An air-driven therapy glove bends each finger joint with a soft actuator that lies between two rigid supports, its axis 23 mm above the joint. It must push with at least 10 N at 80 kPa, stand 90 kPa and a suction of 50 kPa, and follow the joint from 0 to 90°. At each end it seals on a 9.7 mm ball bead, 0.8 mm inside the support's face, under a clamp of 10.4 mm bore in a 1.6 mm wall; the beads are 24 mm apart at rest, and a 7 mm pipe reaches in from each side. Fingers are 23 mm apart. One size has to do for every joint, 260,000 a year.

At 90° the axis grows by 1.57 x 23 = 36 mm, from 21.6 mm when straight to about 58 mm. I use fourteen folds, 17 mm over the crests and 10.4 mm at the roots. Each then opens to about 4 mm, and its wall measures some 7 mm from root to root, so it bends rather than stretches. The mean area of 141 mm², taken at mid-wall, gives 11.3 N at 80 kPa.

Blow moulding makes this thin hollow shape in one piece, with the folds open. At their closed pitch of 1.54 mm the mould would have slots 1 mm wide and 3.3 mm deep, and air can't blow a hollow fold into those. So the mould holds them open at about 4 mm each, 56 mm for all fourteen, in grooves 3 mm deep; the bellows is then pressed together and set warm at its length at rest, which the program draws. The first mouldings must show that it stays closed. The material is a polyethylene type, EVA with 18% vinyl acetate at 45 MPa; plain LDPE is about four times as stiff. The folds are 0.3 mm thick and rounded at crest and root, where they flex.

The necks are 0.45 mm thick, with a 9.1 mm bore that stretches 7% over the bead. An 11 mm collar behind the 10.4 mm clamp keeps each neck from pulling out.

CAD program (CadQuery, mm):

```python
"""Bellows."""

import math
import cadquery as cq

BLOCK_WALL = 1.6
GAP, AIR_Z = 20, 11.5  # between blocks; the bellows' axis above the cloth
BELLOWS_D, ROOT_D, FOLDS, CREST_R, VALLEY_R = 17, 10.4, 14, 0.45, 0.25
NECK_T = 0.45  # the necks are sized on the blow pins
FOLD_T = 0.3  # the mean: a fold is blown 0.37 at its root and 0.25 at its crest, which gives the same thrust
NECK_D = 10
NECK_OUT = 1.2
NECK_IN = 2.8
COLLAR_D = 11
COLLAR_L = 1.4
FINGER_R = 11.5
CURL = 6  # of every joint at rest, with its bellows vented
BEAD_IN = BLOCK_WALL / 2
BEAD_SPAN = 2 * ((GAP / 2 + BEAD_IN) * math.cos(math.radians(CURL / 2)) + (FINGER_R + AIR_Z) * math.sin(math.radians(CURL / 2)))  # from bead to bead across a joint


def bellows_body(fold_t=0.0, neck_t=0.0):
    """The solid within a bellows, so far under its outside; its beads lie at 0 and BEAD_SPAN."""
    pitch = (BEAD_SPAN - 2 * NECK_OUT) / FOLDS  # as set warm; the mould holds the folds open at about 4
    top, foot, crest, root = CREST_R - fold_t, VALLEY_R + fold_t, BELLOWS_D / 2 - CREST_R, ROOT_D / 2 + VALLEY_R
    shoulder, collar, neck = COLLAR_L - NECK_IN, COLLAR_D / 2 - neck_t, NECK_D / 2 - neck_t
    end = [
        (-NECK_IN, 0),
        (-NECK_IN, collar),
        (shoulder - COLLAR_L / 2, collar),
        (shoulder, neck),
        (NECK_OUT + foot, neck),
        (NECK_OUT + foot, root),
    ]
    profile = cq.Workplane("XY").moveTo(*end[0])
    for x, r in end[1:]:
        profile = profile.lineTo(x, r)
    for k in range(FOLDS):
        x = NECK_OUT + (k + 0.5) * pitch
        profile = profile.lineTo(x - top, crest).threePointArc((x, crest + top), (x + top, crest))
        if k < FOLDS - 1:
            valley = x + pitch / 2
            profile = profile.lineTo(valley - foot, root).threePointArc((valley, root - foot), (valley + foot, root))
    for x, r in reversed(end):
        profile = profile.lineTo(BEAD_SPAN - x, r)
    return profile.close().revolve(360, (0, 0, 0), (1, 0, 0))


result = bellows_body().cut(bellows_body(FOLD_T, NECK_T))
```
